Needed: the strip that closes the gap under a wardrobe's floor panel and helps to carry it. The same piece serves at the front and, turned round, at the rear. Heights are from the room's floor, x from mid-length.

1. It fits between two sides 954 mm apart. Each has a bolt at 24 mm high, for a 15 mm cam centred 34 mm from the side, and an 8 mm dowel at 50 mm, both 9 mm behind the strip's visible face.
2. The floor panel's underside is at 66 mm, with 8 mm dowels at x 0 and ±320.
3. It stands on nailed glides 4 mm high.
4. It must take a 100 N kick at mid-length.
5. No fittings may show from outside.
6. Two per wardrobe, 1,200 a year.

Kicks decide how this strip is held. In 18 mm MDF, 62 mm high and held only at its ends, it would bend 100 × 954³ / (48 × 3,000 × 30,100) = 20 mm. Three dowels in the top edge, 320 mm apart, tie it to the floor panel, so it no longer spans the full width alone.

The height fills the room between glides and panel. Each end has one cam and one dowel, 26 mm apart, which also stops the strip from turning. The 15 mm pockets open on the hidden face and leave 4.5 mm of board in front.

It is routed from melamine-faced sheet, and the borer drills the ends and top edge. All edges face the floor, a side or the panel above, so none is banded. The top dowels are symmetrical about mid-length, so the strip can be turned round for the rear.

The part in FreeCAD (millimetres):

```python
"""Short plinth."""

import FreeCAD as App
import Part
from FreeCAD import Vector

T = 18
DEPTH = 556
BAY = 954
FRONT = -DEPTH / 2
GLIDE_H = 4
PLINTH_H = 62
BOTTOM_Z = GLIDE_H + PLINTH_H + T
PLINTH_Y = FRONT + 8
CAM_D, CAM_DEPTH, CAM_EDGE, BORE_D = 15, 13.5, 34, 8
DOWEL_D = 8
END_DEPTH = 21
PLINTH_ROWS = (24, 50)                              # cam and dowel above the floor
PLINTH_PITCH = 320


def span(size, middle=0):
    return middle - size / 2, middle + size / 2


def spaced(width, pitch):
    count = round(width / pitch)
    return [(k - (count - 1) / 2) * pitch for k in range(count)]


width = BAY
mid_y = PLINTH_Y + T / 2
cam_z, dowel_z = PLINTH_ROWS

part = Part.makeBox(width, T, PLINTH_H, Vector(-width / 2, PLINTH_Y, GLIDE_H))

# cams, from the back face
for x in span(width - 2 * CAM_EDGE):
    cam = Part.makeCylinder(
        CAM_D / 2, CAM_DEPTH, Vector(x, PLINTH_Y + T, cam_z), Vector(0, -1, 0)
    )
    part = part.cut(cam)

# cam bores and dowels, from each end
for x, into in zip(span(width), (1, -1)):
    inward = Vector(into, 0, 0)
    bore = Part.makeCylinder(BORE_D / 2, CAM_EDGE, Vector(x, mid_y, cam_z), inward)
    dowel = Part.makeCylinder(DOWEL_D / 2, END_DEPTH, Vector(x, mid_y, dowel_z), inward)
    part = part.cut(bore).cut(dowel)

# dowels, from the top edge
for x in spaced(width, PLINTH_PITCH):
    dowel = Part.makeCylinder(
        DOWEL_D / 2, END_DEPTH, Vector(x, mid_y, BOTTOM_Z - T), Vector(0, 0, -1)
    )
    part = part.cut(dowel)

result = part
Part.show(result)
```
